- Carries the front rotor bearing between motor and strain-wave reducer in a robot's shoulder joint.
- Datum: the joint's axis, and the reducer ring's rear face as z = 0, with z toward the motor.
- It lies in the same Ø155 bore as the reducer's ring and the motor case, clamped between the two by sixteen M6 screws on Ø144.
- Bearing: 35 × 47 × 7 mm, front face at z = 0. It must hold the rotor axially both ways.
- Rotating parts in front: up to z = −1 mm between radii 44 and 58 mm, and up to z = −3 mm between radii 20 and 44 mm.
- Behind: motor windings from z = 6 mm between radii 36 and 56 mm; a rotor collar from z = 8.5 mm.
- Thrust: about 500 N either way; motor speed up to 2400 rpm.
- Warm, with grease in front.
- Two per robot, 120 a year.

The bearing must run true to the reducer, so rim and bearing seat have to be concentric. That makes it a turned part, with both cut in one chucking. I use 6061-T6, which is light and carries the motor's heat outward. The rim is 0.01 mm under the bore.

The windings start at 6 mm, so the disc is 5 mm thick and clears them by 1 mm. The bearing is 7 mm wide, so a short hub stands out 2 mm behind the disc to cover it, 1.5 mm short of the rotor's collar. In front a lip, 2 mm thick, stops the outer ring. It ends 1 mm from the rotating parts.

The lip takes thrust in one direction only. For the other the ring is bonded into its seat, which is 0.02 mm over size. The bond's area is π × 47 × 7 = 1030 mm², so 500 N makes 0.5 MPa. Sixteen Ø6.6 holes let the clamping screws through, drilled in a jig.

The part in CadQuery (millimetres):

```python
"""Shoulder front shield, drawn in the joint's frame: the brief's z = 0 lies at z = 83 here, and z runs toward the motor in both."""

import cadquery as cq

CENTRED = 0.01
SEAT_LOOSE = 0.02

bearing = (35, 47, 7)
shield_t = 5
spline_d = 155
gear_bolts = (144, 16)
gear_clearance = 6.6  # M6

gear_z = 83
case_z = gear_z + shield_t
bearing_z = gear_z

r, seat, front, end = (spline_d - CENTRED) / 2, (bearing[1] + SEAT_LOOSE) / 2, bearing_z - 2, bearing_z + bearing[2]

# Half section (r, z), with its chamfers
shield = (
    cq.Workplane("XZ")
    .polyline([
        (seat - 2, front),
        (seat + 2.5, front), (seat + 3, front + 0.5),
        (seat + 3, gear_z),
        (r - 0.5, gear_z), (r, gear_z + 0.5),
        (r, case_z - 0.5), (r - 0.5, case_z),
        (seat + 2, case_z),
        (seat + 2, end),
        (seat + 0.4, end), (seat, end - 0.4),
        (seat, bearing_z),
        (seat - 2, bearing_z),
    ])
    .close()
    .revolve(360, (0, 0), (0, 1))
)

bolt_holes = (
    cq.Workplane("XY", origin=(0, 0, gear_z))
    .polarArray(gear_bolts[0] / 2, 180 / gear_bolts[1], 360, gear_bolts[1])
    .circle(gear_clearance / 2)
    .extrude(shield_t)
)

result = shield.cut(bolt_holes)
```
